A rod that lets a servo in the shoulders nod an android's head. Six a year.

- Datum: the lower ball's centre, z up along the rod.
- The upper ball's centre is at z = 199. Both ends take nylon ball cups with an M3 female thread; each cup's end face lies 14 mm from its ball.
- A spring that carries the head's weight hooks on a bought post: M3 stud 4 mm long, groove 9.5 mm above its seat. The groove must lie at z = 20, 12.7 mm ahead of the rod's axis.
- That spring is 12 mm outside and runs up beside the rod, which mustn't rub on it.
- Loads: with the servo stalled, a push or pull of 181 N with the head upright, 210 N with it bowed by 25° and 277 N with it back by 35°, as the servo's horn then stands aslant. The spring pulls 28, 45 and 5 N in these poses.
- In plain view at the neck, indoors.

Two ends at 14 mm from their balls leave a body of 199 − 28 = 171 mm. I turn it from 8 mm aluminium bar with an M3 stud, 7 mm long, in one piece at each end.

The push doesn't set the diameter: at 8 mm the rod buckles only near 3.5 kN. The spring's post does. Its M3 thread crosses the rod and leaves 2.5 mm of metal on either side, where a 4 mm rod would have almost none. The post also bends the rod, with 45 N at 12.7 mm. A thicker rod would close on the spring, which now runs 2.7 mm away.

A flat 6 mm long, milled 3.2 mm from the axis, seats the post square and puts its groove at 3.2 + 9.5 = 12.7 mm. The weakest place is the 2.3 mm undercut behind the upper thread, where servo and spring can push together. It is worst off with the head bowed: 210 + 45 = 255 N over 4.2 mm² is 61 MPa, and the spring's off-centre pull can add 34 MPa in bending. With the head back, 282 N makes 68 MPa, but the bending only 4 MPa. The bar is 6061-T6, which yields near 240 MPa, so 95 MPa is safe. Black anodising suits a part on show.

The model, in OpenSCAD:

```openscad
// Nod pushrod.

$fn = 96;
eps = 0.01;

CHIN_Z = 185;
LINK_LONG = 14;
LINK_GRIP = 7;
GIMBAL_H = 54;
GIMBAL_Z = CHIN_Z + GIMBAL_H;
NOD_ROD_D = 8;
NOD_SERVO_Z = 40;
SPRING_POST_Z = 60;
NOD_ROD_FLAT = [3.2, 6];  // from the rod's axis, length

NOD_ROD_BODY = GIMBAL_Z - NOD_SERVO_Z - 2 * LINK_LONG;
NOD_ROD_POST = SPRING_POST_Z - NOD_SERVO_Z - LINK_LONG;
NOD_ROD_END = [
    [0, -LINK_GRIP],
    [1.1, -LINK_GRIP],
    [1.5, 0.4 - LINK_GRIP],
    [1.5, -1.3],
    [1.15, -1.3],
    [1.15, 0],
    [NOD_ROD_D / 2 - 0.5, 0],
    [NOD_ROD_D / 2, 0.5]
];

// From z = 0, which lies 14 above the lower ball's centre, to its body's length,
// with an M3 stud at each end, and a flat for the spring's post.
module nod_pushrod() {
    flat = NOD_ROD_FLAT[0];
    long = NOD_ROD_FLAT[1];
    difference() {
        rotate_extrude()
            polygon(concat(
                NOD_ROD_END,
                [for (k = [len(NOD_ROD_END) - 1 : -1 : 0])
                    [NOD_ROD_END[k][0], NOD_ROD_BODY - NOD_ROD_END[k][1]]]
            ));
        translate([flat, -NOD_ROD_D, NOD_ROD_POST - long / 2])
            cube([NOD_ROD_D - flat, 2 * NOD_ROD_D, long]);
        translate([flat + eps, 0, NOD_ROD_POST])
            rotate([0, -90, 0])
                cylinder(d = 3, h = NOD_ROD_D + eps);
    }
}

nod_pushrod();
```
